We need the cross member at the rear edge of a robot chassis's roof. It joins two steel side walls whose inner faces are 332 mm apart, and two covers screw onto it.

Datum: the line where the covers' undersides meet, with x from the middle. The lid runs level ahead of this line; the panel falls away behind it at 25°. Both must lie flat on the member.

- Lid: M5 screws at x = ±156, 28 mm ahead of the line.
- Panel: M5 screws at x = ±156, 12 mm down its slope.
- Payload posts: M8 screws from above at x = ±130, 28 mm ahead. Each presses down with 196 N; allow double for shock.

Covers come off often, and nobody can hold a nut inside. Dry weather, some splash. 200 a year, with no money for dies.

Two flat covers meeting at 25° ask for a strip with one fold, so I laser-cut it from S235 and fold it on the brake. An extruded or rolled section would need tooling that 200 a year don't pay for.

The thickness is 5 mm, which gives an M5 screw one diameter of thread directly in the rail. No loose nuts are needed there. The M8 posts carry the payload, so they get 9 mm holes with weld nuts underneath.

Each leg runs 11 mm past its screws: 39 mm under the lid and 23 mm under the panel. The posts stand 36 mm from the walls, so bending is 392 N x 36 mm = 14.1 N m. The lid's leg alone, less the 9 mm hole, has 30 x 5² / 6 = 125 mm³ and sees 113 MPa, about half of yield.

The rail is 332 mm long and is welded between the walls. The M5 holes are drilled and tapped in a jig afterwards, so welding can't pull them out of line with the covers.

The part in CadQuery (millimetres):

```python
"""Roof rail."""

import math
import cadquery as cq


def polar(length, angle, start=(0, 0)):
    return (start[0] + length * math.cos(math.radians(angle)), start[1] + length * math.sin(math.radians(angle)))


HULL_W = 340
WALL = 4
INSIDE_X = HULL_W / 2 - WALL
PANEL_SLOPE = 25
SCREW_X, SCREW_EDGE, LID_SCREW_EDGE = 156, 12, 28
ROW_2 = [-SCREW_X, SCREW_X]
RAIL_T, RAIL_R, RAIL_MARGIN = 5, 5, 11
DECK_ROW, DECK_HOLE = [-130, 130], 9  # x of the two payload posts on this rail, and the clearance hole for their M8 screws

# The outer faces of the rail meet at the origin; the metal lies below them
panel_end = polar(SCREW_EDGE + RAIL_MARGIN, 180 + PANEL_SLOPE)
roof_end = LID_SCREW_EDGE + RAIL_MARGIN
under = (RAIL_T * math.tan(math.radians(PANEL_SLOPE / 2)), -RAIL_T)

rail = (
    cq.Workplane("YZ")
    .polyline([
        panel_end,
        (0, 0),
        (roof_end, 0),
        (roof_end, -RAIL_T),
        under,
        polar(RAIL_T, PANEL_SLOPE - 90, panel_end),
    ])
    .close()
    .extrude(INSIDE_X, both=True)
)
rail = rail.edges("|X").edges(cq.selectors.NearestToPointSelector((0, 0, 0))).fillet(RAIL_R + RAIL_T)
rail = rail.edges("|X").edges(cq.selectors.NearestToPointSelector((0, *under))).fillet(RAIL_R)

# Under the first screws of the roof, and the payload posts
roof = cq.Workplane("XY")
rail = rail.copyWorkplane(roof).pushPoints([(x, LID_SCREW_EDGE) for x in ROW_2]).hole(5)
rail = rail.copyWorkplane(roof).pushPoints([(x, LID_SCREW_EDGE) for x in DECK_ROW]).hole(DECK_HOLE)

# Under the last screws of the panel
panel = cq.Workplane(cq.Plane(origin=(0, 0, 0), xDir=(1, 0, 0), normal=(0, *polar(1, PANEL_SLOPE + 90))))
rail = rail.copyWorkplane(panel).pushPoints([(x, -SCREW_EDGE) for x in ROW_2]).hole(5)

result = rail
```
